A million of these contacts are needed each year, five for every regulator: three for the generator, two for the battery. One part should serve both.

Take x = 0 at the face where the harness plug stops, x outwards, with the contact's middle plane at z = 0. The front must be an ISO 8092 tab, 6.3 x 0.8 mm, reaching x = 10.5. Plastic will be moulded round the contact from x = 0 back to x = -8.5.

The tail rises at x = -11.5 through a slot of 6.9 x 1.1 mm and is soldered there. The copper's top face is at z = 5.4 for the generator and z = 7.8 for the battery. A metal cover lies at z = 10.8.

Worst current is 21 A, continuous. A plug can pull 50 N on one contact. The plug end sees damp air.

The tab standard fixes width and thickness, so the strip is 0.8 mm throughout. Brass C260 bends and springs well and conducts enough: 21 A over 5.04 mm² is 4.2 A/mm². A progressive die makes it, and tin plating follows for contact and solder.

The tail bends up square, with an inner radius of one thickness. It ends at z = 9, which is 1.2 mm above the higher copper face and 1.8 mm below the cover. That one length serves both positions.

A 2 mm hole at x = -4 lets the plastic key through the blade. A 50 N pull shears that plastic pin at two faces, 6.3 mm² together, or 8 MPa. The hole also makes the narrowest section: 3.4 mm² at 6.1 A/mm², over 2 mm of length only.

The tip's corners are cut by 1 mm, and its flats are coined down in the die to a 0.4 mm nose, so that it finds the plug's contact.

The part in build123d (millimetres):

```python
"""Blade."""

from functools import cache
from build123d import *

BLADE_WIDTH = 6.3
BLADE_T = 0.8
BLADE_TIP = 10.5
BLADE_POINT = 1
NOSE_T = 0.4
NOSE_LENGTH = 1
TAIL_X, TAIL_TOP, BLADE_BEND_R, KEY_HOLE_X, KEY_HOLE_D = -11.5, 9, 0.8, -4, 2


@cache
def make_blade():
    with BuildPart() as blade:
        with BuildSketch(Plane.XZ):
            with BuildLine():
                FilletPolyline((BLADE_TIP, 0), (TAIL_X, 0), (TAIL_X, TAIL_TOP), radius=BLADE_BEND_R + BLADE_T / 2)
            trace(line_width=BLADE_T)
        extrude(amount=BLADE_WIDTH / 2, both=True)
        chamfer(blade.edges().filter_by(Axis.Z).group_by(Axis.X)[-1], BLADE_POINT)
        chamfer(blade.edges().filter_by(Axis.X).group_by(Axis.Z)[-1], BLADE_POINT)
        with BuildSketch(Plane.XZ):
            Polygon((BLADE_TIP, NOSE_T / 2), (BLADE_TIP, BLADE_T / 2), (BLADE_TIP - NOSE_LENGTH, BLADE_T / 2), align=None)
            mirror(about=Plane.XZ)
        extrude(amount=BLADE_WIDTH, both=True, mode=Mode.SUBTRACT)
        with Locations((KEY_HOLE_X, 0)):  # the socket's plastic keys through it
            Hole(KEY_HOLE_D / 2)
    return blade.part


result = make_blade()
```
